Operators want to read the air pressure at the robot's wrist. We need a small manifold there: air in at one end, out at the other, with a gauge on top.

It is held by one of the wrist motor's own M8 flange screws. Put your datum on that screw's axis, at the flange's upper face. The motor's body is a flat wall, 9.5 from the axis on the inner side; outward there is free room. The screw's head is 13 across, and it may be up to 5 mm longer than its neighbours.

The gauge has a G1/8 stem, 8 long. The two push-in fittings for 6 mm tube have G1/8 threads, 6 long, and point opposite ways along the wall. Pressure is 6 bar, and the passage must be at least 4 wide. The wrist moves fast, so the block must not swivel. 200 a year.

One screw alone lets a block swivel, so the motor's wall has to help. A foot 6 thick and 36 long sits under the screw, with its straight edge 0.3 from the wall. Centred on the screw, it can turn by about 1° before it touches. The screw's hole is 9 wide, so the block may also sit 0.5 further out, and then it can turn by up to 2.6°. That is too much for a block that must not swivel, so push the foot against the wall while you tighten the screw. The hole lets it go 0.5 inward, which is more than the gap of 0.3, and with its edge flat on the wall the block can't turn about the screw either way. At 6 thick it needs a screw only 5 longer than the others.

The body stands outward of the screw: 20 wide, 20 high and 36 long, with 3 left beside the screw's head. It is milled from 6061-T6 in one piece with the foot.

Both ends have G1/8 threads, 8 deep, at a height of 7.5. A hole of 6 drilled from one end joins them, wider than the 4 asked for and with no cross-hole to plug. The gauge's thread comes down 11 from the top, and its drill breaks into that passage. At 6 bar the walls carry next to nothing; the threads set the size.

CAD program (CadQuery, mm):

```python
"""Gauge block. The origin lies under the middle of the body; the brief's datum is at x = -19.5, z = 0, and +x points away from the motor."""

import math
import cadquery as cq

DRILL_POINT = 140
CLEAR = {3: 3.4, 4: 4.5, 5: 5.5, 6: 6.6, 8: 9, 10: 11, 12: 13.5, 16: 17.5}
G18 = 9.73
G18_PITCH = 0.907
BLOCK_L, BLOCK_W, BLOCK_H, BLOCK_FOOT = 36, 20, 20, 6  # the gauge's air block


def tap_drill(d, depth, pitch):
    """The drill's diameter and full depth."""
    return round((d - pitch) * 10) / 10, depth + 2 * pitch


def point_of(d):
    return d / 2 / math.tan(math.radians(DRILL_POINT / 2))


def tapped(d, depth, pitch):
    """A tapped hole's tool, down from the origin."""
    core, deep = tap_drill(d, depth, pitch)
    return (
        cq.Workplane("XZ")
        .polyline([
            (0, 0.5),
            (d / 2, 0.5),
            (d / 2, -depth),
            (core / 2, -depth),
            (core / 2, -deep),
            (0, -deep - point_of(core)),
        ])
        .close()
        .revolve(360, (0, 0), (0, 1))
    )


BLOCK_FOOT_L, BLOCK_SCREW, BLOCK_PORT = 19, -19.5, 7.5

gauge_port = tapped(G18, 11, G18_PITCH).translate((0, 0, BLOCK_H))
fitting_port = (
    tapped(G18, 8, G18_PITCH)
    .rotate((0, 0, 0), (1, 0, 0), 90)
    .translate((0, -BLOCK_L / 2, BLOCK_PORT))
)
motor_screw = cq.Workplane("XY").center(BLOCK_SCREW, 0).circle(CLEAR[8] / 2).extrude(BLOCK_FOOT)
air_way = (
    cq.Workplane("XZ", origin=(0, -BLOCK_L / 2, BLOCK_PORT))
    .circle(6 / 2)
    .extrude(-(BLOCK_L - 6))
)

foot_l = BLOCK_FOOT_L - 0.3  # its edge stands 0.3 from the motor's wall
foot = (
    cq.Workplane("XY")
    .box(foot_l, BLOCK_L, BLOCK_FOOT, centered=(False, True, False))
    .translate((-BLOCK_W / 2 - foot_l, 0, 0))
)

result = (
    cq.Workplane("XY")
    .box(BLOCK_W, BLOCK_L, BLOCK_H, centered=(True, True, False))
    .union(foot)
    .cut(gauge_port)
    .cut(motor_screw)
    .cut(fitting_port)
    .cut(fitting_port.mirror("XZ"))
    .cut(air_way)
)
```
